A sealed box holds a laser interferometer's optics on a tilting plate. Origin: middle of the underside, x rearward, z up, in mm.
- Plate: M4 x 16 screws at (-42.7, ±12.5) and (42.7, 0), removable with the box shut. A stud's head, 12.7 across, reaches z 7 at (-8, 9).
- Optics carrier: stands at z 9.5, x -33 to 19, 34 wide; M3 at (-9, -2), (6, ±12). Cable clip: M3 at (24.5, -3). Contents reach x 33, z 30.
- Front insert at z 21: M12 x 0.75, flange 18.8 x 2.5, O-ring 12 x 1.5. Side insert at x 8.5, z 17.5, negative y: likewise, flange 20.8.
- Two leads, rear, y ±11, z 21: M10 x 1 nuts, 6 mm sleeves, flanges 8.8 x 4.5, O-rings 6 x 1; 10 N tug. The sleeve at y -11 bonds its cable's screen to the box.
- Flush lid 95.7 x 46.7 x 2, M2 at 87 x 39; sponge 2 x 2 along 72.6 x 40.6.
- IP54, 15 to 30 °C, under 0.48 kg, 200 yearly.

The plate's screws must come out while the box stays shut, so they run down closed 8 mm columns outside the gasket groove. That makes the end walls 15 mm thick, which also gives the lead ports their depth.

The floor is 9.5 mm thick. The stud's 15 mm pocket and the blind M3 holes each go 7.5 mm deep and leave 2 mm closed.

Each seal is squeezed into a fixed gap, with metal meeting metal:
- The insert seats give a 1.5 mm O-ring 1.15 mm of room, a 23% squeeze.
- The lid's groove is 1.35 mm deep and squeezes the 2 mm sponge 32%.
- The lead seats are 7.5 mm wide round a 6 mm sleeve, a 25% squeeze. Their mouths open to 8.15 mm, so the 8 mm ring enters without being cut.

I mill it from 6061 and anodise it, with the lead port at y -11 masked: the oxide insulates, and the sleeve's flange must touch bare metal there to bond the screen. At 200 a year a casting die would cost too much, and every port would still need machining. The cavity's R5.5 corners suit the cutter. About 85 cm³ weighs 0.23 kg; steel would reach 0.67 kg.

The part in FreeCAD (millimetres):

```python
"""Housing."""

import math

import FreeCAD as App
import Part
from FreeCAD import Vector

COARSE = {2: 0.4, 3: 0.5, 4: 0.7, 5: 0.8}  # ISO metric pitches
CLEAR = {2: 2.4, 3: 3.4, 4: 4.5, 5: 5.5}  # clearance holes
BREAK = 0.3
HOLD_AT = (-8, 9)
HOLD_ROOM_D = 15
HOLD_ROOM_DEPTH = 7.5
M3_DEPTH = 6
HEAD_L, HEAD_W, HEAD_H, HEAD_R = 98, 49, 33.5, 8.5
BEAM_H = 21  # over the housing's underside
RIM = 0.9
LID_T = 2
RECESS_BREAK = 0.2  # broken edges round the lid and the inserts
LID_SCREW_GRID = (87, 39)
M2_DEPTH = 6
COLUMNS, COLUMN_D = [(-42.7, -12.5), (-42.7, 12.5), (42.7, 0)], 8
COLUMN_SEAT = 10
CAVITY_L, CAVITY_W, CAVITY_R, FLOOR_T = 68, 36, 5.5, 9.5
GASKET_OFFSET = 2.3
GROOVE_W = 2.6
GROOVE_DEPTH = 1.35
FRONT_D = 19
SIDE_D = 21
SIDE_X = 8.5
SIDE_H = 17.5
FLANGE_T = 2.5
INSERT_THREAD = 12
INSERT_PITCH = 0.75
INSERT_L = 7
ORING_SEAT_D = 15.8
ORING_SEAT_DEPTH = 1.15
LEAD_Y = 11
GLAND_THREAD, GLAND_PITCH, GLAND_TAP_DEPTH, GLAND_DEPTH, LEAD_HOLE = 10, 1, 9.5, 11, 6.1
LEAD_HOLE_DEPTH = (HEAD_L - CAVITY_L) / 2 + 1  # on through the cavity's corner, so that no fin meets the lead
SEAL_SEAT_D = 7.5
SEAL_SEAT_DEPTH = 2.7
SEAL_LEAD_ANGLE, SEAL_LEAD_L, SEAL_LEAD_R = 18, 1, 1  # ISO 3601-2 lead-in, rounded into the seat
SEAL_MOUTH_D = SEAL_SEAT_D + 2 * SEAL_LEAD_L * math.tan(math.radians(SEAL_LEAD_ANGLE))
CARRIER_SCREWS = [(-9, -2), (6, 12), (6, -12)]
CLIP_X = 30
CLIP_Y = -3
CLIP_REACH = 5.5
CLIP_SCREW_AT = (CLIP_X - CLIP_REACH, CLIP_Y)
UP = Vector(0, 0, 1)
DOWN = Vector(0, 0, -1)
# Each port: its centre on the outer face, and the direction into the housing
FRONT_PORT = (Vector(-HEAD_L / 2, 0, BEAM_H), Vector(1, 0, 0))
SIDE_PORT = (Vector(SIDE_X, -HEAD_W / 2, SIDE_H), Vector(0, 1, 0))
LEAD_PORTS = [(Vector(HEAD_L / 2, y, BEAM_H), Vector(-1, 0, 0)) for y in (LEAD_Y, -LEAD_Y)]


def bore(at, into, d, depth):
    """A flat-bottomed hole from a point into the housing."""
    return Part.makeCylinder(d / 2, depth, at, into)


def tapped(at, d, depth):
    """A blind coarse thread, with the tap drill three pitches deeper."""
    return [bore(at, DOWN, d, depth),
            bore(at, DOWN, d - COARSE[d], depth + 3 * COARSE[d])]


def rounded_rectangle(length, width, r):
    x, y = length / 2, width / 2
    k = r * (1 - math.sqrt(0.5))
    curves = [
        Part.LineSegment(Vector(-x + r, -y, 0), Vector(x - r, -y, 0)),
        Part.Arc(Vector(x - r, -y, 0), Vector(x - k, -y + k, 0), Vector(x, -y + r, 0)),
        Part.LineSegment(Vector(x, -y + r, 0), Vector(x, y - r, 0)),
        Part.Arc(Vector(x, y - r, 0), Vector(x - k, y - k, 0), Vector(x - r, y, 0)),
        Part.LineSegment(Vector(x - r, y, 0), Vector(-x + r, y, 0)),
        Part.Arc(Vector(-x + r, y, 0), Vector(-x + k, y - k, 0), Vector(-x, y - r, 0)),
        Part.LineSegment(Vector(-x, y - r, 0), Vector(-x, -y + r, 0)),
        Part.Arc(Vector(-x, -y + r, 0), Vector(-x + k, -y + k, 0), Vector(-x + r, -y, 0)),
    ]
    return Part.Face(Part.Wire([c.toShape() for c in curves]))


def head_outline(inset=0):
    return rounded_rectangle(HEAD_L - 2 * inset, HEAD_W - 2 * inset, HEAD_R - inset)


def cavity_outline(grow=0):
    return rounded_rectangle(CAVITY_L + 2 * grow, CAVITY_W + 2 * grow, CAVITY_R + grow)


def gasket_band(width):
    return cavity_outline(GASKET_OFFSET + width / 2).cut(cavity_outline(GASKET_OFFSET - width / 2))


def seal_seat():
    """The room for a gland's O-ring, down from the floor of its port."""
    r = SEAL_SEAT_D / 2
    lead_in = Part.makeCone(r, SEAL_MOUTH_D / 2, SEAL_LEAD_L, Vector(0, 0, -SEAL_LEAD_L))
    room = Part.makeCylinder(r, SEAL_SEAT_DEPTH - SEAL_LEAD_L, Vector(0, 0, -SEAL_SEAT_DEPTH))
    seat = room.fuse(lead_in)
    return seat.makeFillet(SEAL_LEAD_R, [e for e in seat.Edges if abs(e.CenterOfMass.z + SEAL_LEAD_L) < 0.001])


seat = seal_seat()

housing = head_outline().extrude(Vector(0, 0, HEAD_H))
housing = housing.makeChamfer(BREAK, [e for e in housing.Edges if e.BoundBox.ZLength < 0.01])
for outline, floor in ((head_outline(RIM), HEAD_H - LID_T), (cavity_outline(), FLOOR_T),
                       (gasket_band(GROOVE_W), HEAD_H - LID_T - GROOVE_DEPTH)):
    outline.translate(Vector(0, 0, floor))
    housing = housing.cut(outline.extrude(Vector(0, 0, HEAD_H)))
top = max(housing.Faces, key=lambda f: f.CenterOfMass.z)
recess_edge = min(top.Wires, key=lambda w: w.BoundBox.XLength)
housing = housing.makeChamfer(RECESS_BREAK, recess_edge.Edges)

holes = []
for x, y in COLUMNS:
    at = Vector(x, y, HEAD_H)
    holes.append(bore(at, DOWN, COLUMN_D, HEAD_H - COLUMN_SEAT))
    holes.append(bore(at, DOWN, CLEAR[4], HEAD_H))
for x in (-LID_SCREW_GRID[0] / 2, LID_SCREW_GRID[0] / 2):
    for y in (-LID_SCREW_GRID[1] / 2, LID_SCREW_GRID[1] / 2):
        holes += tapped(Vector(x, y, HEAD_H - LID_T), 2, M2_DEPTH)
for x, y in CARRIER_SCREWS + [CLIP_SCREW_AT]:
    holes += tapped(Vector(x, y, FLOOR_T), 3, M3_DEPTH)
holes.append(bore(Vector(*HOLD_AT, 0), UP, HOLD_ROOM_D, HOLD_ROOM_DEPTH))
holes.append(bore(*FRONT_PORT, INSERT_THREAD - INSERT_PITCH, (HEAD_L - CAVITY_L) / 2 + 1))  # on into the cavity
for port, seat_d in ((FRONT_PORT, FRONT_D), (SIDE_PORT, SIDE_D)):
    holes.append(bore(*port, seat_d, FLANGE_T))
    holes.append(Part.makeCone(seat_d / 2 + RECESS_BREAK, seat_d / 2, RECESS_BREAK, *port))
    holes.append(bore(*port, ORING_SEAT_D, FLANGE_T + ORING_SEAT_DEPTH))
    holes.append(bore(*port, INSERT_THREAD, INSERT_L + 2))
for at, into in LEAD_PORTS:
    holes.append(bore(at, into, GLAND_THREAD, GLAND_TAP_DEPTH))
    holes.append(bore(at, into, GLAND_THREAD - GLAND_PITCH, GLAND_DEPTH))
    holes.append(bore(at, into, LEAD_HOLE, LEAD_HOLE_DEPTH))
    place = App.Placement(at + into * GLAND_DEPTH, App.Rotation(DOWN, into))
    holes.append(seat.transformed(place.toMatrix()))
for hole in holes:
    housing = housing.cut(hole)

result = housing.removeSplitter()
Part.show(result)
```
